The water tank of a cutting machine rests on bearers of stainless square tube, 76.2 mm with a 4.76 mm wall. Their undersides lie 151 mm above the floor. Design the piece that joins a levelling foot to a bearer.

The foot has an M24 spindle that comes up from below and may pass on through a 25 mm hole in the bearer's lower wall. Its lock nut, 18 mm high, tightens upward against your part. The foot's plate reaches 26 mm above the floor; keep at least 70 mm free between it and your part, for nut and spanner.

Tank, water and plate weigh 5 t on eight feet. Allow for a floor that puts twice the even share on one of them, so 12 kN. Water and garnet lie on the floor. We use 200 a year.

A thick round boss suits this: stainless bar 304, sawn to length, drilled and tapped M24 in a jig, then welded under the bearer. Being the same steel as the bearer, it welds to it directly and needs no paint on a wet floor. It is passivated after welding.

It is 50 mm long. From the bearer at 151 mm it ends 101 mm above the floor, which leaves 75 mm over the foot's plate. The thread is then about two diameters deep, so the spindle is held upright as well as carried, and the thin tube wall needs no thread.

The bar is 50.8 mm in diameter. Around the bearer's 25 mm hole a ring of some 1,540 mm² remains, so 12 kN presses on it with only 8 MPa. The flat lower face gives the lock nut its seat.

The model, in FreeCAD:

```python
"""Foot boss, drawn upright from its lower face, which lies 101 mm above the floor."""

import FreeCAD as App
import Part
from FreeCAD import Vector

UP = Vector(0, 0, 1)
FOOT_THREAD = 24
FOOT_BOSS = (50.8, 50)


def rod(d, length, way, spot):
    return Part.makeCylinder(d / 2, length, spot, way)


size = FOOT_BOSS
thread = FOOT_THREAD

boss = rod(*size, UP, Vector(0, 0, 0))
boss = boss.cut(rod(thread, size[1], UP, Vector(0, 0, 0)))

result = boss
Part.show(result)
```
